Where a robot's neck turns on its fixed column, a metal pin meets rubber stops in an open gap. Fingers must be kept out. All heights are from the top of the ring that this part can stand on.

- That ring is 126 mm inside and 128.4 mm outside, round the column's axis.
- The column is 96 mm across and reaches height 47 with its top plate. The rubber stops on it reach 52, inside that diameter.
- Above, the neck turns 150° each way. Its two fork arms sweep past at height 53, and its flange, 94 mm across, lies at 56.
- The part goes over the column from above, before the neck's turning part is fitted.
- A cloth sleeve hangs round it.
- It must come away without tools when the neck is lifted out. The column comes out with the neck, and its foot, 124 mm across, passes up through the ring.
- Quantity: 100 a year.

The gap to close is the one between column and turning fork, so a plain tube round the column is enough. It rises 52 mm, which leaves 1 mm under the sweeping arms and 4 mm under the flange between them. That is too little for a finger to reach the stops.

The bore is 96.4 mm. With 0.2 mm all round, the column centres the tube, and it still drops on by hand. The 1.2 mm wall is smooth outside, so the cloth does not catch.

At the foot, a brim 133.2 mm across rests on the ring and overlaps its outer edge by 2.4 mm. The brim also covers the space between column and ring. No screw holds the part: its weight keeps it down and the fork above keeps it in. When the neck is lifted out, the column's foot takes the part along.

It is sintered in PA12 and dyed black. A thin tube with a wide brim would waste most of a turned bar.

The part in build123d (millimetres):

```python
"""Pedestal shroud. Rests on the ring round the column, and runs up to the fork: no finger reaches the stops.

z = 0 is the floor under the robot; the ring's top, from which the brief measures, lies at z = 64.
"""

from build123d import *

BOWL_HOLE_D = 126
BOWL_WALL = 1.2
BOWL_LIP = 5
CLEARANCE, PLATE_T = 15, 4
PLATE_TOP = CLEARANCE + PLATE_T
RAIL = (20, 40)
PEDESTAL_D = 96
WEB_Z = 64
WEB_T = 9
HUB_FLANGE_Z = 28
ARM_LIP = 3


def revolved(profile, angle=360):
    return Solid.revolve(Face(Wire.make_polygon([(r, 0, z) for r, z in profile])), angle, Axis.Z)


def turned(profile, frame=Location(), mode=Mode.ADD):
    """A profile of (radius, z), revolved."""
    add(frame * revolved(profile), mode=mode)


BOWL_Z = PLATE_TOP + RAIL[1]
SEAT_Z = WEB_Z + WEB_T

bore, foot = PEDESTAL_D / 2 + 0.2, BOWL_Z + BOWL_LIP
brim, top = BOWL_HOLE_D / 2 + 3 * BOWL_WALL, PLATE_TOP + SEAT_Z + HUB_FLANGE_Z - ARM_LIP - 1
with BuildPart() as shroud:
    turned([(bore, foot), (brim, foot), (brim, foot + BOWL_WALL), (bore + BOWL_WALL, foot + BOWL_WALL), (bore + BOWL_WALL, top), (bore, top)])

result = shroud.part
```
